The head of our guide robot bolts onto this part, which turns with the neck. Take the neck's axis and the part's underside as zero; the front is −y.

Below is a pulley's 56 mm boss with four M4 threads on a 24 mm radius, at 0°, 90° and so on. The shaft's head, 36 across and 9 high, stands up in the middle. Above, the head's flat floor needs four M6 on a 50 mm radius at 45°, with screws reaching 9.9 deep, and a 6 mm dowel at (−36, 0). The floor's rim locates on a 130 mm diameter.

An M6 stop screw hangs down at (0, −56). A sensor at (53, 26), 2 below, must see a 6 × 3 mm magnet. Fixed posts end 1 below.

Loads: 150 N level, 233 above zero, and 0.7 kN sideways on the stop screw. Twelve a year.

It is a disc with a true bore and rim, so I turn it from 6061-T6 and drill and tap the rest. It is 130 mm across for the head's floor and 10 mm thick, which uses the whole 9.9 mm reach of the M6 screws. The 36.06 mm bore centres it on the shaft's head, whose top stays 1 mm below the face.

The M4 screws are countersunk, because the head's floor lies flat over them. A 150 N push at 233 mm makes 35 N m. Tilting about the edge of the 56 mm boss, the furthest screw carries about 0.42 kN, which is modest for M4.

The dowel hole is reamed 0.02 mm under size to grip its pin. The magnet lies in a 3 mm deep pocket in the underside, flush and facing the sensor, with 2.9 mm left to the rim. The stop screw's thread keeps 6 mm to the rim.

The model, in build123d:

```python
"""Neck flange. Four screws hold it on the pulley, and a dowel clocks the head on it."""

from math import cos, radians, sin
from build123d import *

CLEAR = {2: 2.4, 3: 3.4, 4: 4.5, 5: 5.5, 6: 6.6, 8: 9}  # clearance holes
SUNK_M4_D = 8.96
DOWEL_GRIP = 0.02  # a dowel's hole is reamed so far under its size
SLIP = 0.06  # play of pulley and flange on the shaft
SHAFT_HEAD_D = 36
PULLEY_SCREW_R = 24
FLANGE_D, FLANGE_T, HEAD_BOLT_R = 130, 10, 50
HEAD_DOWEL_D, HEAD_DOWEL_AT = 6, (-36, 0)
PEG_R = 56
SENSOR_AT = (53, 26)
MAGNET_D, MAGNET_T = 6, 3
UP = (Align.CENTER, Align.CENTER, Align.MIN)


def circle(r, angles=(45, 135, 225, 315)):
    return [(r * cos(radians(a)), r * sin(radians(a))) for a in angles]


PULLEY_RING = circle(PULLEY_SCREW_R, range(0, 360, 90))


def holes(points, d, z=0, depth=100):
    """Bores from z upward, in the part that is being built."""
    with Locations([(x, y, z) for x, y in points]):
        Cylinder(d / 2, depth, align=UP, mode=Mode.SUBTRACT)


def turned(*profile):
    """The solid that (diameter, z) points sweep about Z."""
    with BuildPart() as part:
        with BuildSketch(Plane.XZ):
            Polygon(*[(d / 2, z) for d, z in profile], align=None)
        revolve(axis=Axis.Z)
    return part.part


bore = SHAFT_HEAD_D + SLIP
with BuildPart() as part:
    add(turned((bore + 1, 0), (FLANGE_D - 1, 0), (FLANGE_D, 0.5), (FLANGE_D, FLANGE_T - 0.5), (FLANGE_D - 1, FLANGE_T), (bore, FLANGE_T), (bore, 0.5)))
    holes([*circle(HEAD_BOLT_R), (0, -PEG_R)], 6)
    holes([HEAD_DOWEL_AT], HEAD_DOWEL_D - DOWEL_GRIP)
    holes([SENSOR_AT], MAGNET_D + 0.1, 0, MAGNET_T)
    with Locations((*SENSOR_AT, MAGNET_T)):  # the drill's point
        Cone((MAGNET_D + 0.1) / 2, 0, 0.3 * (MAGNET_D + 0.1), align=UP, mode=Mode.SUBTRACT)
    with Locations([(x, y, FLANGE_T) for x, y in PULLEY_RING]):
        CounterSinkHole(CLEAR[4] / 2, SUNK_M4_D / 2, counter_sink_angle=90)

result = part.part
```
